Braking torque of 3 N m must pass from a sliding friction disc to a motor shaft, with the disc free to move along the axis by a few tenths as the brake works and wears. Measured from a shoulder on the shaft, the seat is 13.98 h6 across and 13 mm long up to a circlip, with a 5 x 5 x 10 key at mid-length that stands 2 mm out of it. The disc has a square hole 21.1 mm wide with R2.2 corners, reaching from 7.35 to 13.75 mm and chamfered 0.5 mm at the 7.35 mm end, and is slid on blind from the circlip's end; 3,000 hubs go into motors every year.

The disc's hole asks for a square, the shaft for a keyed bore. In C45 both come from one turned blank: the bore is 14 H7, the square is milled and the keyway broached.

The hub fills the 13 mm between shoulder and circlip, so it can shift only by the circlip's 0.1 mm of play. Its square is 21 mm across, which leaves 0.1 mm of play for sliding, and runs over the last 7 mm. It starts 1.35 mm before the disc, so there is room for wear. After the lead-in chamfers, 4.65 mm of length is engaged.

The play of 0.1 mm needs limits of its own. At the general tolerance of ±0.2 mm the square may be 21.2 mm across and not enter the disc, so it is held to 21 +0/-0.05 mm. The disc's hole could likewise be only 20.9 mm wide, and before hubs are made its designer must hold it to 21.1 ±0.05 mm. With both limits the play is 0.05 to 0.2 mm.

The blank is 25.5 mm across, which rounds the square's corners and keeps them clear of the disc's R2.2.

The keyway points at a corner of the square. About 2.1 mm of steel stays over it there; under a flat it would be 1.2 mm. Chamfers of 0.5 mm on the end's edges guide the disc on, since nobody can see it enter.

The part in CadQuery (millimetres):

```python
"""Brake hub."""

import cadquery as cq

LEAD_IN = 0.5
EDGE_BREAK = 0.3
HUB_SEAT_D = 14
KEY_W = 5
KEY_IN_HUB = 2.3
HUB_D = 25.5
HUB_L = 13
HUB_SQUARE = 21  # held to +0/-0.05; the disc's hole of 21.1 still needs its +/-0.05
HUB_SQUARE_L = 7

hub = (
    cq.Workplane("XY")
    .circle(HUB_D / 2)
    .circle(HUB_SEAT_D / 2)
    .extrude(HUB_L)
    .edges("%CIRCLE")
    .chamfer(EDGE_BREAK)
)

square = (
    cq.Workplane("XY", origin=(0, 0, HUB_L - HUB_SQUARE_L))
    .rect(HUB_SQUARE, HUB_SQUARE)
    .extrude(HUB_SQUARE_L)
    .faces(">Z")
    .edges()
    .chamfer(LEAD_IN)
    .rotate((0, 0, 0), (0, 0, 1), 45)
)
around_square = (
    cq.Workplane("XY", origin=(0, 0, HUB_L - HUB_SQUARE_L))
    .circle(HUB_D)
    .extrude(HUB_SQUARE_L)
    .cut(square)
)

key_top = HUB_SEAT_D / 2 + KEY_IN_HUB
keyway = cq.Workplane("XY").center(0, key_top / 2).rect(KEY_W, key_top).extrude(HUB_L)

result = hub.cut(around_square).cut(keyway)
```
